The magnet lever of a welding tractor comes up through a slot in the aluminium deck, and grinding dust must not fall through onto the magnets below. Please design the closure; we need 200 a year.

Take the deck's left edge as x = 0 and the back of the beam riser as y = 0. The slot runs from x 3.4 to 28 mm and y 2.4 to 17.6 mm. The lever is 16 mm wide in x and 10 mm thick in y. While the carriage works it stands upright at x 12 to 28, y 5 to 15. To release the magnets it tilts 15° to the left, which moves it about 8 mm at deck height. The handle arm passes at least 5 mm above the deck, and the control box begins at y 29. Spatter is possible, and hand force on the lever must hardly rise.

The closure has to give way to a lever that moves only 8 mm, a few times a day. A flat piece of 1 mm chloroprene rubber does that without a bellows or a sliding plate. It is cut from sheet on a knife plotter, so it needs no tool of its own, and it is bonded to the deck. It must not be laser-cut, because chloroprene then gives off hydrogen chloride.

It measures 34 × 23.4 mm. There is a 6 mm bonding land to the right and behind. To the left and front the land is only 3.4 and 2.2 mm, because the deck's edge and the riser are close.

The opening fits the upright lever at 16 × 10 mm. On the side it tilts towards, three plain knife cuts make two small flaps, which the lever parts as it moves. The cuts have no width, because slits of even 0.4 mm would let grinding dust through, most of which is finer. The one beside the lever is in line with the opening's left edge at x = 12 mm. The model draws each cut 0.01 mm wide only to show it; the knife runs along it once. With the magnets released a gap of about 8 mm opens behind the lever. No welding is done in that position, but dust that lies on the deck can drop through the gap. I accept it only if the operating instructions say to brush the deck clean before the lever is tilted, and to grind nothing nearby until it is upright again.

CAD program (CadQuery, mm):

```python
"""Slot wiper. The deck's left edge lies at x = -56, the riser's back at y = 35, and the deck's top at z = 0."""

import math
import cadquery as cq

CHASSIS_X = (-56, 83)
DECK = 55
PIVOT_X = -36
PIVOT_Z = 24
RELEASE = 15
ARM_Y = 50
LEVER_T = 10
LEVER_W = 16
SLOT_X = PIVOT_X - LEVER_W / 2 / math.cos(math.radians(RELEASE)) - (DECK - PIVOT_Z) * math.tan(math.radians(RELEASE)), PIVOT_X + LEVER_W / 2
SLOT_R, WIPER_T, WIPER_LAND, WIPER_SLIT = 2.6, 1, 6, 0.01  # the slits are plain knife cuts, drawn this wide only to show them
SLOT_Y = ARM_Y - LEVER_T - SLOT_R, ARM_Y + SLOT_R
RAIL_D = 25
RISER_T = 10


def block(xs, ys, zs):
    """A box between these limits."""
    return cq.Workplane("XY", origin=(xs[0], ys[0], zs[0])).box(
        xs[1] - xs[0], ys[1] - ys[0], zs[1] - zs[0], centered=False
    )


def around(middle, size):
    return middle - size / 2, middle + size / 2


# closes the slot round the lever, which parts its two flaps
wiper = (
    block((CHASSIS_X[0], SLOT_X[1] + WIPER_LAND), (RAIL_D + RISER_T + 0.2, SLOT_Y[1] + WIPER_LAND), (0, WIPER_T))
    .edges("|Z")
    .fillet(2)
    .cut(block(around(PIVOT_X, LEVER_W), (ARM_Y - LEVER_T, ARM_Y), (0, WIPER_T)))
    .cut(block((SLOT_X[0], PIVOT_X), around(ARM_Y - LEVER_T / 2, WIPER_SLIT), (0, WIPER_T)))
)
for x in (SLOT_X[0], PIVOT_X - (LEVER_W + WIPER_SLIT) / 2):
    wiper = wiper.cut(block(around(x, WIPER_SLIT), SLOT_Y, (0, WIPER_T)))

result = wiper
```
